- This ring is the tool's half of a manual changer; the master pulls it up against a flat plate 68 across. Datum: that seat, depths downward, slides along x.
- Master body: 63.94 across for the first 5.3, then 63.2, down to 13.5; a 38 boss goes to 15.5. A 4 mm pin at (0, -25.5) ends at 16.5.
- Two opposed slides, 16 wide, reach radius 33.6, or 34.8 with no tool. Their 5 degree cone passes depth 4.6 at radius 32, falls outward and bears to 33.2; their undersides are at 11.5.
- Pusher stems, 6 across, lie at depth 8. Pressed, their knobs come in to radius 36.7.
- Neck below: 43.94 across, top at 20.5, four M4 on a 34 circle at 45 degrees, 3 mm dowel at (17, 0).
- Housing collar: 50 across, top at 22.
- Load: 300 N on either slide. There must be a way to force a jammed joint apart.
- Quantity: 1,000 a year.

Almost every face is round about one axis, so the ring is turned from 6061-T6 and then milled for notches and holes.

The knobs limit the outside to 73.4; I take 73. The bore is 64, and a groove of 70 behind it gives the slides their room and leaves a 1.5 wall, or 1.25 at the fine lines turned round the outside. Above the groove stands the lip, with its underside on the slides' own 5 degree cone, so they touch on a face and not on an edge. Notches 6.6 wide let the pushers through. Beside them 9.4 x 1.2 mm of lip carries 300 N, or 27 MPa.

The mouth flares at 15 degrees, which leads the master in. A 44 recess, 1 deep, centres the neck, and its four screws are countersunk from above. The pin's hole is 4.12, for an easy fit by hand. An M4 thread at (0, 29) takes the screw that forces a jammed joint apart.

The part in CadQuery (millimetres):

```python
"""Tool adapter.

z = 0 is the ring's lower face, 21.5 below the seat, and z points up.
RING_LINES and the names in _Z are heights in the whole product, where the seat is at 163.
"""

import math
import cadquery as cq

WRIST_Z = 167
CLEAR = {2.5: 2.9, 3: 3.4, 4: 4.5, 6: 6.6}
SUNK_HEAD = {3: 6.72, 4: 8.96}  # ISO 10642
POINT, BREAK, REAM_STOCK, REAM_RUN = 0.3, 0.5, 0.2, 0.6
MASTER_T = 4
SEAT_Z = WRIST_Z - MASTER_T
RING_D, RING_FOOT_D, RING_Z, RING_CONE_H, RING_BEVEL = 73, 50, 141.5, 7.5, 2.3
RING_LINES, LINE_DEPTH = (154, 158.2), 0.25
RING_BORE, RING_GROOVE_D, GROOVE_Z, LIP_Z, WEDGE = 64, 70, 151, 158.4, 5  # the wedge locks itself when greased, so no load on the tool drives the slides back
LIP_LAND, MOUTH_FLARE = 0.8, 15  # the flare leads the master in, and sheds a unit that the wedges have not caught
RING_FLOOR_Z, RING_WELL_Z, RING_WELL_D, RING_RECESS = 149.2, 146.5, 44, 1
PIN_AT = (0, -25.5)
PIN_D = 4
PIN_OUT = 3
RELEASE_AT = (0, 29)  # M4 for jacking a jammed master out, reached with the rear cover off
PUSHER_Z = 155
NOTCH_W = 6.6
NECK_D = 44
NECK_PCD = 34
NECK_DOWEL_AT = (17, 0)
DOWEL_PLAY = 0.12


def polar(diameter, angles):
    return [(diameter / 2 * math.cos(math.radians(a)), diameter / 2 * math.sin(math.radians(a))) for a in angles]


def slope(degrees):
    return math.tan(math.radians(degrees))


DIAGONALS = (45, 135, 225, 315)
NECK_SCREWS = polar(NECK_PCD, DIAGONALS)


def reamed(d, depth, at):
    drill = round(d - REAM_STOCK, 1)
    end = depth + REAM_RUN
    return (
        cq.Workplane("XZ", origin=at)
        .polyline([(0, 0), (d / 2, 0), (d / 2, -depth), (drill / 2, -depth), (drill / 2, -end), (0, -end - POINT * drill)])
        .close()
        .revolve(360, (0, 0, 0), (0, 1, 0))
    )


def lip_z(r):
    """Height of the cone that the adapter's lip and the slides' wedges share."""
    return LIP_Z - (r - RING_BORE / 2) * slope(WEDGE)


outer, bore, groove, land = RING_D / 2, RING_BORE / 2, RING_GROOVE_D / 2, LIP_Z + LIP_LAND
lines = [p for z in RING_LINES for p in ((outer, z - 2 * LINE_DEPTH), (outer - LINE_DEPTH, z), (outer, z + 2 * LINE_DEPTH))]
outline = [(0, RING_Z + RING_RECESS), (NECK_D / 2, RING_Z + RING_RECESS), (NECK_D / 2, RING_Z + 0.3), (NECK_D / 2 + 0.3, RING_Z),
           (RING_FOOT_D / 2, RING_Z), (outer, RING_Z + RING_CONE_H), *lines, (outer, SEAT_Z - RING_BEVEL), (outer - RING_BEVEL, SEAT_Z),
           (bore + (SEAT_Z - land) * slope(MOUTH_FLARE), SEAT_Z), (bore, land), (bore, LIP_Z), (groove, lip_z(groove)), (groove, GROOVE_Z),
           (bore + BREAK, GROOVE_Z), (bore, GROOVE_Z - BREAK), (bore, RING_FLOOR_Z), (RING_WELL_D / 2, RING_FLOOR_Z),
           (RING_WELL_D / 2, RING_WELL_Z), (0, RING_WELL_Z)]

well = cq.Workplane("XY", origin=(0, 0, RING_WELL_Z - RING_Z))
floor = cq.Workplane("XY", origin=(0, 0, RING_FLOOR_Z - RING_Z))
notch = cq.Workplane("XY", origin=(0, 0, PUSHER_Z - NOTCH_W / 2 - RING_Z)).box(2 * RING_D, NOTCH_W, RING_D, centered=(True, True, False))

ring = (
    cq.Workplane("XZ")
    .polyline([(r, z - RING_Z) for r, z in outline])
    .close()
    .revolve(360, (0, 0, 0), (0, 1, 0))
    .edges(cq.selectors.NearestToPointSelector((0, 0, RING_CONE_H)))
    .fillet(2)
    .cut(notch)
    .copyWorkplane(well)
    .pushPoints(NECK_SCREWS)
    .cskHole(CLEAR[4], SUNK_HEAD[4], 90)
    .copyWorkplane(well)
    .pushPoints([NECK_DOWEL_AT])
    .hole(3 + DOWEL_PLAY)
    .copyWorkplane(floor)
    .pushPoints([RELEASE_AT])
    .hole(4)
    .cut(reamed(PIN_D + DOWEL_PLAY, PIN_OUT + 0.3, (*PIN_AT, RING_FLOOR_Z - RING_Z)))
)

result = ring
```
